A ball-shaped bronze bush, 12 mm across, sits in a conical seat at the end of a motor. We need something that presses it into that seat with 20 to 30 N, so it doesn't rattle, yet lets it tilt by itself as the shaft settles.

Take the ball's centre as datum and measure back toward the motor. The housing round it is a drawn steel cup with a straight bore of 19 mm, from 2.9 to 7 mm behind the datum. It has no groove, thread or shoulder. The shaft is 5 mm through the ball and steps up toward 8 mm from 5.6 mm behind the datum; it turns at 4,500 rpm and mustn't be touched. The piece is pushed in from the motor's side, once. 10,000 a year.

With a plain bore to hold on to, I use a toothed disc that grips by itself. It is stamped from 0.3 mm spring steel, 19.4 mm across, so it is 0.2 mm oversize all round. Eight half-round notches in the rim leave eight teeth; they bend back as the disc goes in and bite if it is pushed the other way.

The middle hole is 9.5 mm. Its edge meets the ball on a circle 3.67 mm behind the centre. The disc is pressed in until its face is 3.44 mm behind, so the ball springs it back by about 0.23 mm. I estimate 25 N from that, to be tested. Contact on a circle lets the ball tilt in any direction, and the hole clears the 5 mm shaft by more than 2 mm all round.

CAD program (build123d, mm):

```python
"""Bush retainer. z = 0 is its face toward the motor, 3.74 mm behind the ball's centre; z points toward the ball."""

from build123d import *

DOME_R = 11
DOME_T = 1.5
RETAINER_T = 0.3
RETAINER_HOLE = 9.5
RETAINER_TEETH = 8
RETAINER_BITE, RETAINER_NOTCH_D = 0.2, 3.5  # its teeth bend back and bite as it is pushed in
RETAINER_D = 2 * (DOME_R - DOME_T + RETAINER_BITE)

with BuildPart() as retainer:
    with BuildSketch():
        Circle(RETAINER_D / 2)
        Circle(RETAINER_HOLE / 2, mode=Mode.SUBTRACT)
        with PolarLocations(RETAINER_D / 2, RETAINER_TEETH):
            Circle(RETAINER_NOTCH_D / 2, mode=Mode.SUBTRACT)
    extrude(amount=RETAINER_T)

result = retainer.part
```
